On the far side of a robotic fish, a crank sweeps past the flat back of a servo, and fingers or weed could be drawn in between. Close that gap.

Datum is the crank's axis, x forward, z up, heights measured outward from the servo's back. The crank's arm sweeps a circle of 42 mm radius, 4 mm above that back. The crank floats 0.4 mm either way along its axis. Its hub, of 14 mm radius, passes down through the plane. A fixed ring round the hub, of 14.8 to 17.5 mm radius, ends level with the servo's back.

The back covers x = 16 to 49.5 and z = -36.6 to 21.9. It has M2.5 threads at (19.8, 17.7), (19.8, -31.8), (45.8, 17.7) and (45.8, -31.8).

At stall the crank's tip can push with 88 N. Users like to see the mechanism. It works under water; ten a year.

Only 4 mm lie between the servo and the arm, so the guard is a flat sheet: 3 mm clear cast acrylic, which nominally leaves 1 mm to the crank, and 0.6 mm when the crank floats inward. Cast sheet sold as 3 mm can measure 3.7 mm, and would then rub: the guard is cut from sheet that measures 3.2 mm at most, which still leaves 0.4 mm. It is laser-cut, with no further step.

Its main outline is a disc of 45 mm radius. That is 3 mm more than the crank sweeps, so the arm never passes over the outer edge, where it could shear something. A rounded rectangle joins on over the servo's back. The hub's hole has 14.8 mm radius, the same as the fixed ring, so the sheet rests on the ring where it overhangs the servo.

Only the two front threads are used. They lie 49 and 56 mm from the axis, beyond the crank's 42 mm, so screw heads may stand proud there. Heads at the rear pair, 27 and 37 mm out, would be struck by the arm.

The front screws alone would not hold the sheet down behind them. Taken as a strip 90 mm long and 65 mm wide, of 3000 MPa, it would bend by 1 mm under 1.8 N, so a finger or weed that catches the rear rim would pull it against the arm. It is therefore also bonded to the end of the ring, with a film of neutral-cure silicone pressed down to 0.1 mm. That leaves 27.5 mm free instead of 90: even as a strip only 35 mm wide, like the ring, it takes 34 N to bend by 1 mm. The film lifts the sheet by its own thickness, so the least gap is 0.3 mm, which 10 N would close. Silicone that squeezes out is wiped off before the crank goes on, as the hub turns only 0.8 mm from the ring. A blade still parts the film when the servo has to come out.

The part in CadQuery (millimetres):

```python
"""Crank guard. X is forward and Y up; the crank's axis stands at CRANK_AT, not at the origin. Z runs toward the servo: the face at z = 3 lies on its back, and the face at z = 0 looks at the crank."""

import math
import cadquery as cq

CLEAR = {2: 2.4, 2.5: 2.9, 3: 3.4, 4: 4.5}  # clearance holes, ISO 273 medium
PLATE_T = 3  # nominal; the sheet may measure 3.2 at most
CRANK_AT, THROW = (144, -8), 34
MODULE = 1.5
WHEEL_TEETH = 27
PINION_TEETH = 18
GEAR_LINE = 14  # slope from the crankshaft to the servo
SERVO_W = 33.5
SERVO_H = 58.5
SERVO_END = 13.75
SERVO_HOLES = [(x, y) for x in (-13, 13) for y in (9.5, -40)]
HUB_R = 14
BOSS_R = 8
SHROUD_IN = HUB_R + 0.8
GUARD_R = THROW + BOSS_R + 3


def sin(degrees):
    return math.sin(math.radians(degrees))


def cos(degrees):
    return math.cos(math.radians(degrees))


def polar(radius, angle, centre=(0, 0)):
    return centre[0] + radius * cos(angle), centre[1] + radius * sin(angle)


SERVO_AT = polar(MODULE * (WHEEL_TEETH + PINION_TEETH) / 2, GEAR_LINE, CRANK_AT)


def oblong(x0, x1, y0, y1, radius, thickness):
    return (
        cq.Workplane("XY")
        .center((x0 + x1) / 2, (y0 + y1) / 2)
        .rect(x1 - x0, y1 - y0)
        .extrude(thickness)
        .edges("|Z")
        .fillet(radius)
    )


GUARD_HOLES = SERVO_HOLES[2:]


def crank_guard(thickness):
    """Lies on the servo's back just under the far crank, so that the crank sweeps no outer edge."""
    x, z = SERVO_AT
    disc = cq.Workplane("XY").pushPoints([CRANK_AT]).circle(GUARD_R).extrude(thickness)
    return (
        oblong(CRANK_AT[0], x + SERVO_W / 2 + 2, z + SERVO_END - SERVO_H - 1, z + SERVO_END + 1, 4, thickness)
        .union(disc)
        .faces(">Z")
        .workplane(origin=(0, 0, 0))
        .pushPoints([CRANK_AT])
        .hole(2 * SHROUD_IN)  # round this hole, the sheet is bonded to the fixed ring with silicone
        .faces(">Z")
        .workplane(origin=(0, 0, 0))
        .pushPoints([(x + a, z + b) for a, b in GUARD_HOLES])
        .hole(CLEAR[2.5])
    )


result = crank_guard(PLATE_T)
```
